- Idler between the sun and the fixed ring of a robot joint's output stage.
- Three per joint, so 4,500 a year.
- Datum: the planet's own axis, 16.2 mm from the joint's axis.
- Sun: 18 teeth. Ring: 90 teeth. Both module 0.6, 20°, no profile shift.
- Pin: 4.01 mm, hardened, with a cage of 1.5 mm needles, 7 long, that run directly in the planet.
- Carrier: 7.5 mm between its faces, shared with two 0.2 mm thrust washers; its posts leave a round space of 23.8 mm.
- Peak load: 493 N at each of the two meshes, 986 N on the pin, in either direction.
- About 230 rpm on the pin, in grease.
- Joint backlash should stay under 15 arcmin. Flanks can't be ground here.

Half the difference between ring and sun, (90 - 18) / 2, gives 36 teeth, and 16.2 mm is then the standard centre distance. The tips come to 22.8 mm, which leaves 0.5 mm to the carrier's posts.

An idler's teeth bend both ways in every turn. At 7 mm width the root sees about 493 / (7 × 0.6 × 0.38) = 309 MPa. The bore is also the needles' outer track. Both call for a hard skin on a tough core: 16MnCr5, turned, hobbed and case-hardened. Bore and end faces are ground afterwards; the flanks stay as hobbed.

The bore is 7.02 mm: pin, two needles and 0.01 mm of play. The width of 7 mm leaves 0.1 mm of end play between the washers. Each tooth is cut 0.012 mm thin, enough to run free without using up the backlash.

The model, in build123d:

```python
"""Second planet."""

from math import acos, cos, degrees, pi, radians, sin, tan
from build123d import *

EDGE = 0.2
DOWEL_OVER = 0.01  # every pin and dowel is m6
PRESSURE_ANGLE = 20
THINNING = 0.012  # off each tooth: with the needles' play, 10 arcmin of backlash at the output
ROOT_ROUND = 0.25  # of the module, as the hob's tip leaves it
MODULE_2 = 0.6
PLANET_2 = 36
PLANET_2_TIP = MODULE_2 * (PLANET_2 + 2)
PLANET_1_W = PLANET_2_W = 7
PIN_1, PIN_2 = (3, 14), (4, 14)  # diameter, length
NEEDLE_1 = 1
NEEDLE_2 = 1.5
NEEDLE_PLAY = 0.01
PLANET_1_BORE, PLANET_2_BORE = (pin[0] + DOWEL_OVER + NEEDLE_PLAY + 2 * needle for pin, needle in ((PIN_1, NEEDLE_1), (PIN_2, NEEDLE_2)))


def polar(r, angle):
    return r * cos(radians(angle)), r * sin(radians(angle))


def corners(profile):
    """The (radius, height) corners of a turned profile given as (diameter, height) or (diameter, height, chamfer)."""
    plain = [Vector(p[0] / 2, p[1]) for p in profile]
    points = []
    for i, p in enumerate(profile):
        if len(p) == 2:
            points.append(plain[i])
        else:
            points += [plain[i] + (plain[k % len(plain)] - plain[i]).normalized() * p[2] for k in (i - 1, i + 1)]
    return [(p.X, p.Y) for p in points]


def half_section(profile, base=0):
    with BuildSketch(Plane.XZ) as sketch:
        Polygon(*[(r, z - base) for r, z in corners(profile)], align=None)
    return sketch.sketch


def sleeve(bore, outside, length, chamfer=EDGE):
    return [(outside, 0, chamfer), (outside, length, chamfer), (bore, length, chamfer), (bore, 0, chamfer)]


def flank(module, teeth, shift, extra, root, tip, steps):
    """One flank of an involute tooth as (radius, half angle), from the root circle to the tip circle; extra thickens it."""
    alpha, pitch = radians(PRESSURE_ANGLE), module * teeth / 2
    base = pitch * cos(alpha)
    at_base = (module * (pi / 2 + 2 * shift * tan(alpha)) + extra) / (2 * pitch) + tan(alpha) - alpha
    start = max(root, base)
    radii = [start + (tip - start) * (k / steps) ** 1.3 for k in range(steps + 1)]
    points = [(r, degrees(at_base - tan(acos(min(base / r, 1))) + acos(min(base / r, 1)))) for r in radii]
    return [(root, points[0][1])] * (root < base) + points


def toothed(teeth, points, hollow=0):
    """A wheel's outline from one flank, with a tooth on +X; the roots are rounded hollow below the flanks."""
    step = 360 / teeth
    (root, foot), (tip, land) = points[0], points[-1]
    with BuildSketch() as sketch:
        with BuildLine():
            for k in range(teeth):
                for side in (-1, 1):
                    curve = [polar(r, k * step + side * a) for r, a in points]
                    if points[1][1] == foot:
                        Line(curve.pop(0), curve[0])
                    Spline(*curve)
                ThreePointArc(polar(tip, k * step - land), polar(tip, k * step), polar(tip, k * step + land))
                ThreePointArc(polar(root, k * step + foot), polar(root - hollow, (k + 0.5) * step), polar(root, (k + 1) * step - foot))
        make_face()
    return sketch.sketch


def spur(module, teeth, shift=0):
    root, tip = module * (teeth / 2 - 1.25 + shift), module * (teeth / 2 + 1 + shift)
    return toothed(teeth, flank(module, teeth, shift, -THINNING, root + ROOT_ROUND * module, tip, 4), ROOT_ROUND * module)


PLANET_2_BLANK = sleeve(PLANET_2_BORE, PLANET_2_TIP, PLANET_2_W)

with BuildPart() as planet:
    revolve(half_section(PLANET_2_BLANK), Axis.Z)
    extrude(spur(MODULE_2, PLANET_2), PLANET_2_W, mode=Mode.INTERSECT)

result = planet.part
```
